An aircraft throws out its parachute by a sprung paddle. The floor of that bay also closes the top of the inner frame. y is aft from the nose, x from the centre plane (left positive), in mm.

- Ejector hinge: axis at y = 578. Its fixed leaf lies under the floor behind the axis, with two M3 screws at x = -21 and 21, y = 598. The hinge, 56 wide, works through the floor from y = 551 to 589. Spring moment: 0.8 N m.
- Two bulkheads, 3 thick, from y = 364 and 489, with tabs 16 wide at x = -66 and 66.
- Side plates under the edges, outer faces at x = -85 and 85, up to y = 498.
- Two webbing strops, 10 wide, rise at x = -34 and 34, y = 361 to 384. They carry the parachute's pull past the floor.
- The servo that frees the bay's lid stands on the floor, x = -17 to 6, y = 362 to 374, against a foam rib. Its plug passes at x = 17.5, y = 368.
- A satellite receiver, 40 square, is taped below at x = -50, y = 522.
- Light; 3,000 a year.

The strops take the parachute's pull elsewhere, so the floor is sized by the ejector's spring. Laser-cut plywood of 3 mm suits its many openings.

The hinge works in an opening 60 mm wide, from y = 502 to 590; ahead of y = 551 it only saves weight. Beside its rear edge the floor still has 29 mm on each side. The 800 N mm act on 58 x 3² / 6 = 87 mm³, which gives 9 MPa. Behind it 22 mm of wood carries the two screws.

The outline is 170 mm wide over the side plates and tapers to 108 mm at y = 612. Four slots take the bulkheads' tabs. Two slots of 12 x 23 mm let the strops rise at a slant, and a 9 mm hole passes the servo's plug. Three windows of 42 x 88 mm, with 10 mm bars between them, save weight under the pack. On both sides of the hinge's opening the sheet stays whole, so the receiver has a surface to stick to.

CAD program (build123d, mm):

```python
"""Parachute floor."""

from build123d import *

GLUE = 0.1  # bond line round what lies in the foam
PLY = 3  # frame plywood
SCREW_HOLE = 3.4
LID_FRONT = 361
EJECTOR_Y = 578
EJECTOR_LUG = 11
EJECTOR_HOLES = (42, 20)  # apart, and from the axis
STROP_X = 34
STROP = (10, 1.2)
STROP_SLOT = (361, 384)
FRAME_X = 85
FLOOR_Z = 138
FLOOR_TOP = FLOOR_Z + PLY
BULKHEAD_Y = (364, 489)
SLOT_PLAY = 0.2
FLOOR, FLOOR_WINDOWS, FLOOR_BAY = [(FRAME_X, 354), (FRAME_X, 498), (72, 535), (54, 612)], (436, 52, 42, 88), (30, 502)  # windows: y, pitch, width, length; bay: half width, front
HEAD_TAB = (66, 16)
PORTS = {"left throttle": (22, 10), "left aileron": (13, 10), "right aileron": (-13, 10), "right throttle": (-22, 10), "catch": (17.5, 2), "camera": (9, 2),
         "receiver": (22, -10), "sense": (13, -10), "tail": (0, 10), "satellites": (-6, 2), "regulator": (-20, -10)}  # on the autopilot's top
CATCH_LEAD_X = PORTS["catch"][0]
SERVO_W = 12.2
SERVO_DOWN = 15.9
CATCH_AT = Pos(0, LID_FRONT + 1 + GLUE + SERVO_W / 2, FLOOR_TOP + SERVO_DOWN)  # the lid's servo stands on the parachute floor, against the rib


def both_sides(half):
    """A symmetric outline from its half at x >= 0."""
    return [*half, *((-x, y) for x, y in reversed(half) if x)]


def slot(w, h, *places):
    with BuildSketch() as slots:
        with Locations(*places):
            Rectangle(w + SLOT_PLAY, h + SLOT_PLAY)
    return slots.sketch


(y, pitch, *window), (half, front), rear = FLOOR_WINDOWS, FLOOR_BAY, EJECTOR_Y + EJECTOR_LUG + 1
with BuildPart() as floor:
    with BuildSketch():
        Polygon(*both_sides(FLOOR), align=None)
        add(slot(HEAD_TAB[1], PLY, *both_sides([(HEAD_TAB[0], at + PLY / 2) for at in BULKHEAD_Y])), mode=Mode.SUBTRACT)
        with Locations(*both_sides([(STROP_X, sum(STROP_SLOT) / 2)])):
            RectangleRounded(STROP[0] + 2, STROP_SLOT[1] - STROP_SLOT[0], 1, mode=Mode.SUBTRACT)
        with Locations((CATCH_LEAD_X, CATCH_AT.position.Y)):
            Circle(4.5, mode=Mode.SUBTRACT)  # lets the servo's plug through
        with Locations((0, y)), GridLocations(pitch, 1, 3, 1):
            RectangleRounded(*window, 10, mode=Mode.SUBTRACT)
        with Locations((0, (front + rear) / 2)):
            RectangleRounded(2 * half, rear - front, 2, mode=Mode.SUBTRACT)  # the ejector's hinge works in this
        with Locations((0, EJECTOR_Y + EJECTOR_HOLES[1])), GridLocations(EJECTOR_HOLES[0], 1, 2, 1):
            Circle(SCREW_HOLE / 2, mode=Mode.SUBTRACT)
    extrude(amount=PLY)

result = floor.part
```
